- Holds a palletizing gripper off a robot's tool flange, so that hoses can coil round between them.
- Datum: the flange face, ISO 9409-1-125-6-M10, with an 80 mm centring bore 8 mm deep, six M10 threads on a 125 mm circle, and a 10 mm diamond pin on that circle standing 10 mm out.
- The gripper's deck lies 110 mm below. It is 10 mm thick, has a 102 mm hole in the middle, and is drilled on the same 125 mm circle, with two 8 mm pins opposite each other on it, one of them right below the flange's pin. They stand 10 mm out.
- The hose coil tightens as the tool twists, so nothing may stand outside 165 mm diameter.
- Load: 1,766 N, and up to 2,400 N m of bending and 1,500 N m of twist at peak.
- Its weight comes off the payload.
- 1,000 a year.

Every kilogram here is lost to the load, and the stresses are low, so it is 6061-T6, turned from thick-walled tube. It weighs about 2.8 kg; the same shape in steel would weigh 8 kg.

Six M10 screws run right through deck and spacer into the flange, in 11 mm holes. One set of screws thus clamps all three. The outside is 150 mm, which leaves 7 mm of metal outside the holes and stays clear of the tightened coil.

The inside is bored to 102 mm, 6 mm from the holes. Toward the flange it closes to 66 mm over the last 8 mm and carries a 5 mm high pilot of 79.96 mm for the centring bore. With the screw holes taken off, 2,400 N m bends the tube by about 10 MPa, and 1,500 N m of twist adds 3 MPa of shear.

A reamed 10 mm hole takes the flange's pin. Two reamed 8 mm holes in the other face take the deck's, so the gripper returns to the same angle after service. These two get their last pass of the reamer through the deck, with both pieces screwed together, so that both pins go in. They are 11 mm deep: the pins stand 10 mm out, and in holes of just that depth a pin a few tenths too long would hold the faces apart.

The part in build123d (millimetres):

```python
"""Gripper spacer."""

import math
from typing import NamedTuple
from build123d import *

FRONT = (1, 0, 0)
REAR = (-1, 0, 0)
LEFT = (0, 1, 0)
UP = (0, 0, 1)
DOWN = (0, 0, -1)
PITCH = {3: 0.5, 4: 0.7, 5: 0.8, 6: 1, 8: 1.25, 10: 1.5, 12: 1.75, 16: 2, 20: 2.5}
CLEAR = {3: 3.4, 4: 4.5, 5: 5.5, 6: 6.6, 8: 9, 10: 11, 12: 13.5, 20: 22}
SLIP = 0.04
LEAD_IN = 0.5
OIL_PITCH = 1


def sin(angle):
    return math.sin(math.radians(angle))


def cos(angle):
    return math.cos(math.radians(angle))


def polar(radius, angle, centre=(0, 0)):
    return centre[0] + radius * cos(angle), centre[1] + radius * sin(angle)


def circle_of(pcd, count, centre=(0, 0), first=None):
    """A bolt circle whose first hole lies half a step off the x axis, unless its angle is given."""
    return [polar(pcd / 2, (180 / count if first is None else first) + 360 * k / count, centre) for k in range(count)]


def on_z(z, spots):
    return [(x, y, z) for x, y in spots]


def facing(at, out, toward=None):
    """A place whose z points out of a face."""
    return Plane(at, toward or (LEFT if out in (FRONT, REAR) else FRONT), out).location


class Holes(NamedTuple):
    name: str
    spots: list  # mouths
    out: tuple
    d: float
    depth: float
    kind: str = "drill"  # or tap, ream, port
    sink: tuple = ()  # counterbore: diameter, depth
    pilot: float = 0  # depth of the tap drill, if it runs through

    @property
    def pitch(self):
        return OIL_PITCH if self.kind == "port" else PITCH[self.d]

    @property
    def drilled(self):
        """Diameter and depth of the tap drill."""
        return self.d - self.pitch, self.pilot or self.depth + 3 * self.pitch


class Turned(NamedTuple):
    start: float
    outside: list  # diameter (a pair for a cone), z at which it ends
    inside: list = ()
    grooves: list = ()  # diameter, from, to


DOWEL = (8, 20)
TOOL_PCD = 125
TOOL_PILOT = 80
TOOL_DOWEL = (10, 20)
TOOL_SCREWS = circle_of(TOOL_PCD, 6)
SPACER_LONG = 110
SPACER = Turned(-SPACER_LONG, [(150, 0), (TOOL_PILOT - SLIP, 5)], [(102, -8), (66, 5)])  # hollow for lightness
SPACER_HOLES = [Holes("tool screws", on_z(0, TOOL_SCREWS), UP, CLEAR[10], SPACER_LONG),
                Holes("tool dowel", [(-TOOL_PCD / 2, 0, 0)], UP, TOOL_DOWEL[0], TOOL_DOWEL[1] / 2 + 1, "ream"),
                Holes("deck dowels", on_z(-SPACER_LONG, circle_of(TOOL_PCD, 2, first=0)), DOWN, DOWEL[0], DOWEL[1] / 2 + 1, "ream")]


def outline(points):
    """A polygon; a third number rounds that corner."""
    with BuildSketch() as sketch:
        with BuildLine():
            Polyline(*[p[:2] for p in points], close=True)
        make_face()
        for p in points:
            if len(p) > 2:
                fillet(sketch.vertices().sort_by_distance((*p[:2], 0))[0], p[2])
    return sketch.sketch


def spun(points, on=Location(), mode=Mode.ADD):
    """Revolves a half section (radius, z) about the z of a place."""
    revolve(on * Plane.XZ.location * outline(points), Axis(on), mode=mode)


def drill(*patterns):
    for holes in patterns:
        steps = [holes.sink] * bool(holes.sink) + [(holes.d, holes.depth)] + ([holes.drilled] if holes.kind in ("tap", "port") else [])
        points, top = [(0, 0)], 0
        for d, depth in steps:
            points, top = [*points, (d / 2, top), (d / 2, -depth)], -depth
        cutter = revolve(Plane.XZ * outline([*points, (0, top)]), Axis.Z, mode=Mode.PRIVATE)
        with Locations(*[facing(at, holes.out) for at in holes.spots]):
            add(cutter, mode=Mode.SUBTRACT)


def contour(start, steps, way):
    """The (radius, z) corners of a row of diameters, with a lead-in on each exposed edge; way is 1 outside, -1 inside."""
    points, z = [], start
    radii = [[v / 2 for v in (d if isinstance(d, tuple) else (d, d))] for d, _ in steps]
    for k, ((r0, r1), (_, end)) in enumerate(zip(radii, steps)):
        room = r0 == r1 > 5 and end - z > 2 * LEAD_IN
        first = room and (k == 0 or way * (r0 - radii[k - 1][1]) > 1.5 * LEAD_IN)
        last = room and (k == len(steps) - 1 or way * (r1 - radii[k + 1][0]) > 1.5 * LEAD_IN)
        points += [(r0 - way * LEAD_IN, z), (r0, z + LEAD_IN)] if first else [(r0, z)]
        points += [(r1, end - LEAD_IN), (r1 - way * LEAD_IN, end)] if last else [(r1, end)]
        z = end
    return [p for k, p in enumerate(points) if k == 0 or p != points[k - 1]]


def bore_of(part):
    """The inner contour of a turned piece; a blind bore ends on the axis."""
    end = part.outside[-1][1]
    if not part.inside:
        return [(0, part.start), (0, end)]
    points, (d, floor) = contour(part.start, part.inside, -1), part.inside[-1]
    return points if floor == end else [*points[:-2], (d / 2, floor), (0, floor), (0, end)]


def turn(part):
    spun(contour(part.start, part.outside, 1) + bore_of(part)[::-1])
    for d, z0, z1 in part.grooves:
        spun([(d / 2, z0), (d, z0), (d, z1), (d / 2, z1)], mode=Mode.SUBTRACT)


with BuildPart() as spacer:
    turn(SPACER)
    drill(*SPACER_HOLES)

result = spacer.part
```
